This part closes the drive side of a robot's elbow, where the screws that hold the reducer lie sunk in a cast cheek. Nothing stands above the cheek's flat rim. The rim follows a 75 mm radius about the elbow axis and tapers to a foot 94 mm wide, 199 mm below the axis. The foot reaches from 79.5 mm behind the axis to 14.5 mm ahead of it. Its M3 threads, forward and up from the axis, are at (62, 29), (62, −60), (22, −132), (3, −189), (−62, 29), (−69, −60), (−70, −132) and (−69, −189) mm, for cap screws with heads 3 mm high. The cover comes off for service, faces passers-by and sees only hand loads. Plan for 1,500 a year.

With nothing to clear inside, the screws set the height. Each head sits on 3 mm of plastic and is 3 mm high, so it ends 6 mm above the rim. A cover 11 mm high hides it well below the surface and leaves room for a 6 mm round along the outer edge.

I mould it in PC-ABS with a 2.5 mm wall. The shallow tray shape makes a large, thin panel stiff, where a flat sheet would drum. The sides have 6° of draft, so it leaves the mould easily.

The screw pockets are open along the mould's draw as well as to the edge, so they need no slides, and a key goes straight in. The gate sits on a small flat on the bottom wall, clear of the seating rim. The outline follows the cheek, so the joint line reads as one edge.

CAD program (CadQuery, mm):

```python
"""Arm drive cover.

The origin is on the robot's shoulder axis, with x forward and z up. The elbow axis runs along y at x = 0, z = 448.
The cheek's rim is the plane y = 92, and the cover stands on it toward +y.
"""

import math
import cadquery as cq

LOWER_ARM = 448
WALL = 2.5  # moulded covers
SEAT = 3  # under a cover screw
CLEAR = {2.5: 2.9, 3: 3.4, 4: 4.5, 5: 5.5, 6: 6.6, 8: 9, 12: 13.5}


def polar(r, angle, about=(0, 0)):
    return about[0] + r * math.cos(math.radians(angle)), about[1] + r * math.sin(math.radians(angle))


CHEEK_Y = 92
ELBOW = (0, LOWER_ARM)
ARM_R = 77
ARM_BACK = -80
ARM_COVER_Z = 249
DRIVE_COVER_H = 11
ARM_COVER_SCREWS = [(62, 477, 25), (62, 388, 0), (22, 316, -50), (3, 259, -20), (-62, 477, 155), (-69, 388, 180), (-70, 316, 180), (-69, 259, 200)]
ARM_GATE = (-33, ARM_COVER_Z + 0.7)
GATE_LAND = (12, 2)


def inset(rounds, by):
    return [(u, v, r - by) for u, v, r in rounds]


def outline(rounds, h=0):
    """Arcs and tangents, anticlockwise round circles (x, z, radius). A hollow bend has a negative radius."""
    pairs = list(zip(rounds, rounds[1:] + rounds[:1]))
    ways = [math.degrees(math.atan2(b[1] - a[1], b[0] - a[0]) - math.acos((a[2] - b[2]) / math.dist(a[:2], b[:2]))) for a, b in pairs]
    wire = cq.Workplane("XZ", origin=(0, CHEEK_Y + h, 0)).moveTo(*polar(rounds[0][2], ways[-1], rounds[0]))
    for (a, b), start, end in zip(pairs, ways[-1:] + ways[:-1], ways):
        turn = (end - start) % 360 if a[2] > 0 else -((start - end) % 360)
        wire = wire.threePointArc(polar(a[2], start + turn / 2, a), polar(a[2], start + turn, a)).lineTo(*polar(b[2], end, b))
    return wire.close().val()


def prism(rounds, h0, h1, draft):
    """The outline drawn from h0 to h1, narrowing by the draft angle."""
    top = inset(rounds, (h1 - h0) * math.tan(math.radians(draft)))
    return cq.Workplane(obj=cq.Solid.makeLoft([outline(rounds, h0), outline(top, h1)], True))


def rounded(rounds, h0, h1, r, draft):
    """The outline drawn from h0 to h1 with draft, and its top edge rounded."""
    return prism(rounds, h0, h1, draft).faces(">Y").edges().fillet(r)


def cut_scallops(body, grown=0, h0=SEAT, h1=45):
    """The pockets, open to the edge, that the heads of a cover's screws lie in."""
    for u, v, way in ARM_COVER_SCREWS:
        body = body.cut(prism(inset([(u, v, 3.6), (*polar(16, way, (u, v)), 5)], -grown), h0, h1, -2.5))
    return body


ARM_HEAD = [(98, 258, -81), (-10, 385, 82), (*ELBOW, ARM_R)]
ARM_CHEEK = [(ARM_BACK + 12.5, ARM_COVER_Z + 12, 14), (2.5, ARM_COVER_Z + 12, 14), *ARM_HEAD]
ARM_DRAFT = 1.2

rounds = inset(ARM_CHEEK, CHEEK_Y * math.tan(math.radians(ARM_DRAFT)))

# A cover's outside, and what the mould's core leaves free in it
skin = cut_scallops(rounded(rounds, 0, DRIVE_COVER_H, 6, 6))
room = cut_scallops(rounded(inset(rounds, WALL), -1, DRIVE_COVER_H - WALL, 6 - WALL, 6), WALL - 0.5, -2)

# A flat on a cover's bottom wall takes the gate, so that its vestige is off the seating rim
gate_land = (
    cq.Workplane("XZ", origin=(ARM_GATE[0], CHEEK_Y, ARM_GATE[1]))
    .rect(*GATE_LAND)
    .extrude(-SEAT)
    .edges("|Y")
    .fillet(0.5)
)

screw_holes = (
    cq.Workplane("XZ", origin=(0, CHEEK_Y - 1, 0))
    .pushPoints([p[:2] for p in ARM_COVER_SCREWS])
    .circle(CLEAR[3] / 2)
    .extrude(-(SEAT + 1))
)

result = skin.union(gate_land).cut(room).cut(screw_holes)
```
